A worm gearmotor sits on the shaft that opens our robot's lid. The shaft has its own bearings at both ends; your part only stops the motor from turning with it.

Put the origin on the shaft's axis at the gearbox's middle: x forward, y left along the shaft, z up. The gearbox is 33 mm wide. Its left face, at y = 16.5, has M4 threads at x = ±15, z = -35 and 13, round a turning sleeve 15 mm across. The motor, 31.5 mm across, hangs under the gearbox down to z = -92. A vertical wall faces you at x = 48, with two M4 threads at y = 33, z = -110 and -84.

The motor's clutch slips at 5 N m, either way. The place is dry, under the roof. We build 60 robots a year with one each.

The bracket is a torque arm. The wall screws lie 108 mm from the shaft, so 5 N m becomes only 46 N there, and a single bent piece of 2 mm 5052 is enough. Laser and one bend need no tooling.

The web lies flat on the gearbox's left face, with four 4.5 mm holes and an 18 mm hole that clears the turning sleeve. From there it runs down and forward to the wall. In its own plane the sheet is very stiff, which is the direction the torque works in.

One flange, 46 mm long, turns left against the wall. Its screws stand 14.5 mm from the web's outer face, so a driver gets past the motor. That offset bends the flange: even with it all on one screw, 46 x 14.5 = 670 N mm on half the flange, 15 mm³, is about 44 MPa.

Because the shaft's own bearings carry the motor's place, the thin sheet can give a little sideways and doesn't force the shaft out of line.

The part in CadQuery (millimetres):

```python
"""Worm bracket."""

import math
import cadquery as cq

LID_AXIS = (-176, 624)
CLEAR = {3: 3.4, 4: 4.5, 5: 5.5, 6: 6.6}
SHEET = 2
BEND_R = 2
REAR_WALL_X = -126
WORM_W, WORM_SCREWS = 33, [(x, z) for x in (-15, 15) for z in (-35, 13)]
WORM_BRACKET_Z, WORM_BRACKET_Y = (514, 540), 33


def outline(corners):
    """A flat sheet through (x, y) or (x, y, corner radius)."""
    sheet = cq.Workplane("XY").polyline([c[:2] for c in corners]).close().extrude(SHEET)
    for x, y, radius in (c for c in corners if len(c) == 3):
        corner = cq.selectors.NearestToPointSelector((x, y, SHEET / 2))
        sheet = sheet.edges("|Z").edges(corner).fillet(radius)
    return sheet


def fold(x, y0, y1, tip):
    """A square flange folded down from the web's edge at x. tip: the height of its free edge."""
    outer, mid = BEND_R + SHEET, math.sqrt(0.5)
    return (
        cq.Workplane("XZ", origin=(x, y1, 0))
        .moveTo(0, SHEET)
        .threePointArc((outer * mid, outer * mid - BEND_R), (outer, -BEND_R))
        .lineTo(outer, tip)
        .lineTo(BEND_R, tip)
        .lineTo(BEND_R, -BEND_R)
        .threePointArc((BEND_R * mid, BEND_R * mid - BEND_R), (0, 0))
        .close()
        .extrude(y1 - y0)
    )


def worm_bracket():
    """Drawn in (x, z) about the lid's axis, so the program's y is up. Its z starts at the web's outer face, the brief's y = 18.5, and points right."""
    edge = REAR_WALL_X - 2 * SHEET - BEND_R - LID_AXIS[0]
    low, high = WORM_BRACKET_Z[0] - 10 - LID_AXIS[1], WORM_BRACKET_Z[1] + 10 - LID_AXIS[1]
    web = outline([(edge, low), (edge, high), (21, -45), (21, 19, 4), (-21, 19, 4), (-21, -50, 10), (15, low, 6)])
    web = web.cut(cq.Workplane("XY").circle(18 / 2).extrude(SHEET))
    web = web.cut(cq.Workplane("XY").pushPoints(WORM_SCREWS).circle(CLEAR[4] / 2).extrude(SHEET))

    foot = WORM_W / 2 + SHEET - WORM_BRACKET_Y
    foot_holes = (
        cq.Workplane("YZ", origin=(edge, 0, 0))
        .pushPoints([(z - LID_AXIS[1], foot) for z in WORM_BRACKET_Z])
        .circle(CLEAR[4] / 2)
        .extrude(10)
    )
    return web.union(fold(edge, low, high, foot - 9)).cut(foot_holes)


result = worm_bracket()
```
